We need the propeller for the two rotors of a 105 g toy quadcopter that turn anticlockwise, seen from above. It must lift 0.26 N at 5,300 rpm for about 2.7 mN m, and stand 7,000 rpm. The steel shaft ends in a hexagon 3 mm across flats and 5.5 mm long, tapped M1.6 for a 4 mm screw with a 3.2 mm head. Measured down from the shaft's end, a fixed mast 7 mm thick begins at 11.3 mm. The next rotor's axis is 133.7 mm away and its propeller is as large as this one. Children will fly it into walls and fingers, and customers change it themselves. Output is 400,000 a year.

A large, slow rotor needs least power, so the diameter goes to 120 mm, which leaves 13 mm to the neighbour. PP bends and springs back in a strike where a stiffer plastic would snap, and it moulds in one shot.

The two blades are about 16 mm wide near the root and 10 mm at the tip. Their angle falls from 27° at 14 mm radius to 8° at the tip, as the speed through the air rises. They are about 1 mm thick, with edges near 0.8 mm that fill well, and their outer corners are rounded to 2.8 mm for the sake of fingers. The leading edges face anticlockwise.

A hexagonal bore takes the torque, so the screw only holds the propeller down. It clamps a 1 mm web against the shaft's end, and its head sinks into the hub. The stem reaches 9.3 mm below the shaft's end and stops 2 mm above the mast.

The two clockwise rotors have the same shaft and take this propeller's mirror image, so a customer can swap the two; on the wrong rotor it pushes the air up, and the aircraft tips over at take-off. So each blade has a raised letter B on its upper face, 4 mm high and 0.2 mm proud, about 20 mm from the axis. The mirror image's designer is asked for an A of the same size in the same place, and the leaflet must show which rotors take which.

CAD program (build123d, mm):

```python
"""Propeller B.

z = 0 is the hub's top; the shaft's end, from which the brief measures, is at z = -2.7 (HUB_WEB_Z).
SHAFT_Z and PROP_Z are heights over the floor on which the aircraft stands.
"""

import math
from functools import cache
from build123d import *

WALL = 1.0
SHAFT_Z = 28.3
SHAFT_L = 28
SHAFT_HEX = 3
PROP_Z, HUB_D, HUB_L, STEM_D, STEM_L = 59, 7.4, 3.4, 5.4, 12
HUB_WEB_Z, HUB_RING_D, HUB_RECESS_D = SHAFT_Z + SHAFT_L - PROP_Z, 5.2, 3.6
BLADE_PLAN = [(0.6, -3.6), (60.3, -5.8), (59.8, 4.6), (14, 11.9), (0.6, 0.8)]
BLADE = [(0, (-3.9, -0.7), (14.5, -12.6), 1.2, 1.5), (14, (-4.4, -0.6), (12.2, -9.1), 1, 1.3), (30, (-5, -0.4), (9.7, -5.7), 0.92, 1),
         (45, (-5.6, -0.2), (7.3, -3.3), 0.88, 0.7), (61, (-6.2, -0.1), (4.8, -1.6), 0.86, 0.45)]
BLADE_EDGE = 0.78
# The letter B on each blade, drawn about its middle; its top points to the blade's tip
LETTER = [(-2, 1.4), (-2, -0.9), (-1.5, -1.4), (-0.4, -1.4), (0, -1), (0.4, -1.4), (1.5, -1.4), (2, -0.9), (2, 1.4)]
LETTER_HOLES, LETTER_HOLE = [(-0.85, 0), (0.85, 0)], (1.1, 1.6)
LETTER_AT, LETTER_RISE = (20, -3), 0.22  # the rise is upright, which makes 0.2 square to the sloping blade
SUB, CLIP = Mode.SUBTRACT, Mode.INTERSECT


def pin(at, z0, z1, d, draft=1, mode=Mode.ADD):
    """A round boss or hole, d across at z0, that narrows toward z1."""
    far = d - 2 * abs(z1 - z0) * math.tan(math.radians(draft))
    foot = Plane((*at, z0), z_dir=(0, 0, z1 - z0))
    add(Solid.make_cone(d / 2, far / 2, abs(z1 - z0), foot) if draft else Solid.make_cylinder(d / 2, abs(z1 - z0), foot), mode=mode)


def inward(points, by):
    """The corners of a closed outline, moved in by so much."""
    ring = list(zip(points[-1:] + points[:-1], points, points[1:] + points[:1]))
    way = math.copysign(1, sum(b[0] * c[1] - c[0] * b[1] for _, b, c in ring))
    moved = []
    for a, b, c in ring:
        m, n = (Vector(p[1] - q[1], q[0] - p[0]).normalized() * way for p, q in ((a, b), (b, c)))
        step = (m + n) * (by / (1 + m.dot(n)))
        moved.append((b[0] + step.X, b[1] + step.Y))
    return moved


def prism(points, z0, z1, draft=1, radius=0, place=Location(), mode=Mode.ADD):
    """A rib, pad or pocket with this outline at z0, that narrows toward z1."""
    by, faces = abs(z1 - z0) * math.tan(math.radians(draft)), []
    for z, inset in ((z0, 0), (z1, by)):
        face = Face(Wire.make_polygon([(x, y, z) for x, y in inward(points, inset)]))
        faces.append(face.fillet_2d(radius - inset, face.vertices()) if radius else face)
    add(place * Solid.make_loft([face.outer_wire() for face in faces], ruled=True), mode=mode)


def polar(r, angle):
    return r * math.cos(math.radians(angle)), r * math.sin(math.radians(angle))


def turned(profile, x=0, mode=Mode.ADD):
    """A body of revolution with this (r, z) profile, about the upright through x."""
    add(Pos(x, 0) * Solid.revolve(Face(Wire.make_polygon([(r, 0, z) for r, z in profile])), 360, Axis.Z), mode=mode)


def blade_line(row, depth):
    """Points across the blade: its upper face (depth 0), its lower face (1), or between them."""
    x, lead, trail, thickness, camber = row
    points, slant = [], math.hypot(1, (trail[1] - lead[1]) / (trail[0] - lead[0]))
    for s in (0, 0.1, 0.25, 0.45, 0.65, 0.85, 1):
        belly = 4 * s ** 0.75 * (1 - s ** 0.75)
        z = lead[1] + (trail[1] - lead[1]) * s + camber * 4 * s * (1 - s) - depth * slant * (BLADE_EDGE + (thickness - BLADE_EDGE) * belly + s * (slant - 1))
        points.append(Vector(x, lead[0] + (trail[0] - lead[0]) * s, z))
    return points


@cache
def make_propeller_a():
    """Turns clockwise, seen from above."""
    sections = []
    for row in BLADE:
        upper, lower = blade_line(row, 0), blade_line(row, 1)
        sections.append(Wire([Edge.make_spline(upper), Edge.make_line(upper[-1], lower[-1]), Edge.make_spline(lower[::-1]), Edge.make_line(lower[0], upper[0])]))
    with BuildPart() as blade:
        add(Solid.make_loft(sections))
        with BuildSketch(Plane.XY.offset(-15)) as outline:
            Polygon(*BLADE_PLAN, align=None)
            fillet(outline.vertices().sort_by(Axis.X)[-2:], 2.8)
            fillet(outline.vertices().sort_by(Axis.Y)[-1], 1)
        extrude(amount=17, mode=CLIP)
    with BuildPart() as propeller:
        turned([(0, 0), (HUB_D / 2 - 0.3, 0), (HUB_D / 2, -0.4), (HUB_D / 2, -HUB_L), (STEM_D / 2 + 0.15, -HUB_L - 2.2), (STEM_D / 2, -STEM_L), (0, -STEM_L)])
        with PolarLocations(0, 2):
            add(blade.part)
        turned([(0, 1), (HUB_RING_D / 2, 1), (HUB_RING_D / 2 - 0.05, -0.4), (HUB_RECESS_D / 2, -0.4), (HUB_RECESS_D / 2 - 0.05, HUB_WEB_Z + WALL), (0.9, HUB_WEB_Z + WALL), (0.9, HUB_WEB_Z - 1), (0, HUB_WEB_Z - 1)], mode=SUB)
        hexagon = [polar((SHAFT_HEX + 0.04) / math.sqrt(3), 60 * k) for k in range(6)]
        prism(hexagon, HUB_WEB_Z, -STEM_L - 1, -0.55, mode=SUB)
        pin((0, 0), -STEM_L - 0.01, -STEM_L + 0.6, 4.1, 40, SUB)
    return propeller.part


@cache
def make_propeller_b():
    """Turns anticlockwise."""
    with BuildPart() as plain:
        add(mirror(make_propeller_a(), Plane.XZ, mode=Mode.PRIVATE))
    with BuildPart() as letter:  # cut from a raised copy of the blade, so that it follows the upper face
        add(Pos(0, 0, LETTER_RISE) * plain.part)
        with BuildSketch(Plane.XY.offset(-15)):
            with Locations(LETTER_AT):
                Polygon(*LETTER, align=None)
                with Locations(*LETTER_HOLES):
                    Rectangle(*LETTER_HOLE, mode=SUB)
        extrude(amount=17, mode=CLIP)
    with BuildPart() as propeller:
        add(plain.part)
        with PolarLocations(0, 2):
            add(letter.part)
    return propeller.part


result = make_propeller_b()
```
